This plate fixes a cabinet hinge to the 19 mm edge of a face frame and carries a sliding plate that sets the door's height. x runs along the edge from the hinge's middle, y forwards from the frame's front face.

- One 3.5 mm wood screw at (0, −10.6); the plate must not turn on the frame.
- Sliding plate: 1.2 mm thick, top face 2.4 mm above the frame, edges at y −0.4 and −21.9. It moves ±1.5 mm in x and must not lift or rattle. The screw is driven through its window, 11 × 10.8 mm about (0, −11.3).
- Its underside has two grooves along x at (±9.5, −6.9): 0.6 mm deep, 5.5 × 1.2 mm at the roof, with 45 degree flanks.
- An adjusting cam turns here on a 3.1 mm stud at (−9.8, −13.9), peened flush below.
- Two studs hang under the sliding plate: 4 mm wide and 1 mm long at (0, −0.35), moving ±1.6 mm in y too; 4.6 mm wide and 0.7 mm long at (−0.8, −20.9).
- Load 25 N in any direction; kitchen steam; 2,000,000 a year.

The plate has to grip the frame, guide a slide and stay flat, and at two million a year one progressive die can do all of it. I use 1.2 mm DC01, nickel plated against steam.

Four tabs fold down 2 mm over the frame, 19.3 mm apart, so one screw is enough. Its slot is 6.2 × 5.4 mm.

Four lips, 4 mm wide, fold over the sliding plate's front and rear edges at assembly. Two ribs, 0.5 mm high, run in its grooves. They are 0.05 mm too wide on each flank, so they wedge the plate up against the lips and take out the rattle. Each rib is only 2.5 mm long on top, which leaves the groove its ±1.5 mm of travel.

The cam's hole is 3.15 mm, with a 90 degree countersink below for the flush peening. Notches 12.6 mm wide in the front and rear edges clear the two hanging studs.

The part in FreeCAD (millimetres):

```python
"""Base plate. The frame's front face is at y = -2.3 here, and the edge that the plate lies on at z = -8, with z pointing away from it."""

import math
import FreeCAD as App
import Part
from FreeCAD import Vector

SHEET, BEND_R = 1.2, 0.6
ARM_SIDE = 5.2
FOOT_H = 0.4
HEIGHT_X = -9.8
HEIGHT_Y = -16.2
HEIGHT_THROW = 1.5
HEIGHT_STUD = 3.1
FIT = 0.05
PEEN_SINK = 0.7
MIDDLE_Z = -ARM_SIDE - FOOT_H  # top faces
BASE_Z = MIDDLE_Z - SHEET
BEAD_X, BEAD_Y, BEAD_L, BEAD_W, BEAD_H = 9.5, -9.2, 5.5, 1.2, 0.6  # flat on top
RIB_H, RIB_PROUD = 0.5, 0.05  # the ribs run in the sliding plate's grooves (BEAD) and spring it up against lips and cam
MIDDLE_FRONT = -2.7
MIDDLE_REAR = -24.2
BASE_HALF, BASE_FRONT, BASE_REAR, MOUNT_Y, MOUNT_SLOT = 17.4, -2.6, -26.2, -12.9, (6.2, 5.4)
FRAME_Y, FRAME_W = -2.3, 19.3  # the tabs take the edge of a standard 3/4 inch face frame
TAB_X, TAB_W, TAB_L = 12.9, 2.8, 2
LIP_X, LIP_W, LIP_R, LIP_L = 8.3, 4, SHEET / 2, 1.5  # the lips are crimped down on the sliding plate
FOOT_ROOM, PEEN_ROOM = -6.8, -20  # ends of the notches for the front and rear hanging studs


def mirrored(corners):
    """A whole outline from its right half."""
    return corners + [(-c[0], *c[1:]) for c in corners[::-1]]


def flat(outline):
    """The flat of the sheet from (x, y) or (x, y, radius) corners."""
    points = [Vector(c[0], c[1], BASE_Z) for c in outline]
    plate = Part.Face(Part.makePolygon(points + points[:1])).extrude(Vector(0, 0, -SHEET))
    for radius in sorted({c[2] for c in outline if len(c) > 2}, reverse=True):
        corners = [c[:2] for c in outline if len(c) > 2 and c[2] == radius]
        edges = [
            e for e in plate.Edges
            if any(math.dist((e.CenterOfMass.x, e.CenterOfMass.y), c) < 0.01 for c in corners)
        ]
        plate = plate.makeFillet(radius, edges)
    return plate


def rounded_rectangle(x, y, z, length, width, radius):
    """A horizontal rectangle with round corners, as a wire."""
    a, b = length / 2 - radius, width / 2 - radius
    arcs = [
        Part.makeCircle(radius, Vector(x + i, y + j, z), Vector(0, 0, 1), 90 * k, 90 * k + 90)
        for k, (i, j) in enumerate([(a, b), (-a, b), (-a, -b), (a, -b)])
    ]
    edges = []
    for arc, following in zip(arcs, arcs[1:] + arcs[:1]):
        start = arc.valueAt(arc.LastParameter)
        end = following.valueAt(following.FirstParameter)
        edges += [arc, Part.makeLine(start, end)]
    return Part.Wire(edges)


def rib(x, y, z, length, width, corner, height):
    """A flat-topped form with sides at 45 degrees."""
    foot = rounded_rectangle(x, y, z, length + 2 * height, width + 2 * height, corner + height)
    top = rounded_rectangle(x, y, z + height, length, width, corner)
    return Part.makeLoft([foot, top], True, True)


BEADS = [(BEAD_X, BEAD_Y), (-BEAD_X, BEAD_Y)]
RIB = (BEAD_L - 2 * HEIGHT_THROW, BEAD_W + 2 * (BEAD_H - RIB_H + RIB_PROUD), BEAD_W / 2, RIB_H)
TAB_ROOTS = (FRAME_Y - BEND_R, FRAME_Y - FRAME_W + BEND_R)
LIP_ROOTS = (BASE_FRONT, MIDDLE_REAR + MIDDLE_FRONT - BASE_FRONT)


def base_edge(notch, lip_y, tab_y, relief, edge):
    """The front or rear edge from the middle outward: notch, lip, relief, frame tab, relief, corner."""
    a, b, c, d = LIP_X - LIP_W / 2, LIP_X + LIP_W / 2, TAB_X - TAB_W / 2, TAB_X + TAB_W / 2
    return [(a, notch, 1.5), (a, lip_y), (b, lip_y), (b, relief, 0.55), (c, relief, 0.55), (c, tab_y), (d, tab_y),
            (d, relief, 0.55), (d + SHEET, relief, 0.55), (d + SHEET, edge, 0.6), (BASE_HALF, edge, 0.6)]


BASE_OUTLINE = mirrored(base_edge(PEEN_ROOM, LIP_ROOTS[1], TAB_ROOTS[1], TAB_ROOTS[1] + SHEET, BASE_REAR)
                        + base_edge(FOOT_ROOM, LIP_ROOTS[0], TAB_ROOTS[0], TAB_ROOTS[0] - SHEET, BASE_FRONT)[::-1])


def lip(x, y, out):
    """A lip of the base, folded over the sliding plate; out is 1 at the front and -1 at the rear."""
    outer = LIP_R + SHEET

    def at(u, v):
        return Vector(x - LIP_W / 2, y + out * u, BASE_Z + v)

    profile = Part.Wire([
        Part.Arc(at(0, 0), at(LIP_R, LIP_R), at(0, 2 * LIP_R)).toShape(),
        Part.makeLine(at(0, 2 * LIP_R), at(-LIP_L, 2 * LIP_R)),
        Part.makeLine(at(-LIP_L, 2 * LIP_R), at(-LIP_L, 2 * LIP_R + SHEET)),
        Part.makeLine(at(-LIP_L, 2 * LIP_R + SHEET), at(0, 2 * LIP_R + SHEET)),
        Part.Arc(at(0, 2 * LIP_R + SHEET), at(outer, LIP_R), at(0, -SHEET)).toShape(),
        Part.makeLine(at(0, -SHEET), at(0, 0)),
    ])
    return Part.Face(profile).extrude(Vector(LIP_W, 0, 0))


def tab(x, y, out):
    """A frame tab, bent down; out is 1 at the front and -1 at the rear."""
    outer = BEND_R + SHEET
    end = -SHEET - TAB_L
    s = math.sqrt(0.5)

    def at(u, v):
        return Vector(x - TAB_W / 2, y + out * u, BASE_Z + v)

    profile = Part.Wire([
        Part.Arc(at(0, 0), at(outer * s, outer * s - outer), at(outer, -outer)).toShape(),
        Part.makeLine(at(outer, -outer), at(outer, end)),
        Part.makeLine(at(outer, end), at(BEND_R, end)),
        Part.makeLine(at(BEND_R, end), at(BEND_R, -outer)),
        Part.Arc(at(BEND_R, -outer), at(BEND_R * s, BEND_R * s - outer), at(0, -SHEET)).toShape(),
        Part.makeLine(at(0, -SHEET), at(0, 0)),
    ])
    return Part.Face(profile).extrude(Vector(TAB_W, 0, 0))


base = flat(BASE_OUTLINE)
for x, y in BEADS:
    base = base.fuse(rib(x, y, BASE_Z, *RIB))
for x, y in BEADS:
    base = base.cut(rib(x, y, BASE_Z - SHEET, *RIB))

slot_r = MOUNT_SLOT[1] / 2
slot_x = MOUNT_SLOT[0] / 2 - slot_r
slot = Part.Wire([
    Part.makeCircle(slot_r, Vector(slot_x, MOUNT_Y, BASE_Z), Vector(0, 0, 1), -90, 90),
    Part.makeLine(Vector(slot_x, MOUNT_Y + slot_r, BASE_Z), Vector(-slot_x, MOUNT_Y + slot_r, BASE_Z)),
    Part.makeCircle(slot_r, Vector(-slot_x, MOUNT_Y, BASE_Z), Vector(0, 0, 1), 90, 270),
    Part.makeLine(Vector(-slot_x, MOUNT_Y - slot_r, BASE_Z), Vector(slot_x, MOUNT_Y - slot_r, BASE_Z)),
])
base = base.cut(Part.Face(slot).extrude(Vector(0, 0, -SHEET)))

stud_r = (HEIGHT_STUD + FIT) / 2
stud_foot = Vector(HEIGHT_X, HEIGHT_Y, BASE_Z - SHEET)
base = base.cut(Part.makeCylinder(stud_r, SHEET, stud_foot))
base = base.cut(Part.makeCone(stud_r + PEEN_SINK, stud_r, PEEN_SINK, stud_foot))

for side in (1, -1):
    for out, lip_y, tab_y in zip((1, -1), LIP_ROOTS, TAB_ROOTS):
        base = base.fuse(lip(side * LIP_X, lip_y, out))
        base = base.fuse(tab(side * TAB_X, tab_y, out))

result = base.removeSplitter()
Part.show(result)
```
